Carries a free-turning front wheel of a 14 kg robotic mower and lets it trail behind its swivel axis.

- Datum: swivel axis, at ground level.
- Swivel bearings in the chassis: 12 mm bore, at heights of 99 to 105 and 112 to 118 mm.
- Wheel: 88 mm diameter, 50 mm wide, centred under the swivel axis from side to side. Its tread falls away to 79 mm diameter at the flanks, and its hub is open, 29 mm across, outside each bearing. Its two bearings, 12 mm bore, lie 12 to 18 mm from its middle.
- Pressed collars, 11.97 mm in the bore, 16 mm across and 3 mm thick, take the thrust under the lower swivel bearing and beside one of the wheel's bearings.
- Chassis underside: 96 mm high.
- Wheel and arm turn endlessly and must stay within 84 mm of the swivel axis.
- Hard landing: 350 N upward on the wheel.
- Mud, wet grass and fertiliser.
- Yearly need: 30,000, the same piece for left and right.

Both bearing pairs want a 12 mm journal, so one bright 12 mm rod can be stem, arm and axle at once. It runs down the swivel axis, over to one side, back and down, and in through the wheel: three 90° bends of 12 mm radius. The straights begin exactly where the collars sit.

A trail of 34 mm turns the wheel willingly, and 34 + 44 = 78 mm stays inside the permitted circle. The side leg stands 33 mm from the wheel's middle, 2 mm clear of its flank. The crossbar at 84 mm height clears the tread by 2.5 mm and the chassis by 6.

The worst section is the top of the side leg. 350 N x 47 mm over 170 mm³ gives about 98 MPa, against a yield of 235 for S235. Zinc plating guards it against rust. In wet grass and fertiliser it must be at least 12 µm thick. At 12 to 15 µm it adds 0.024 to 0.03 mm to the diameter, while the bearings' bores measure 11.992 to 12.000 mm. So the rod must be ordered slightly thin: over the zinc, its journals are to measure 11.975 to 11.99 mm, to slide into the bearings and still grip the collars. Both ends are tapped M5, so that a screw and washer retain the bearings.

The model, in CadQuery:

```python
"""Caster arm."""

import cadquery as cq

TRAIL = 34
CASTER_R = 44
ARM_D = 12
ARM_BEND = 12
ARM_SIDE = 33
ARM_OVER_Z = 84
ARM_TAP, ARM_DRILL = (5, 16), (4.2, 19)  # M5 in both ends: diameter and depth
BEARING = (12, 24, 6)
SWIVEL_BEARINGS_Z = (99, 112)
CASTER_BEARING_Z = 12


def arm_path():
    """The corners of a caster's arm, from the top of its stem to the end of its axle."""
    return [(0, 0, SWIVEL_BEARINGS_Z[1] + BEARING[2]), (0, 0, ARM_OVER_Z), (-ARM_SIDE, 0, ARM_OVER_Z), (-ARM_SIDE, TRAIL, CASTER_R), (CASTER_BEARING_Z + BEARING[2], TRAIL, CASTER_R)]


top, *_, end = arm_path()
path = cq.Wire.makePolygon([cq.Vector(*p) for p in arm_path()]).fillet(ARM_BEND)
arm = (
    cq.Workplane("XY", origin=top)
    .circle(ARM_D / 2)
    .sweep(path)
    .faces(">Z or >X")
    .edges()
    .chamfer(0.5)
)
for plane, origin in (("XY", top), ("YZ", end)):
    for d, depth in (ARM_TAP, ARM_DRILL):
        arm = arm.cut(cq.Workplane(plane, origin=origin).circle(d / 2).extrude(-depth))

result = arm
```
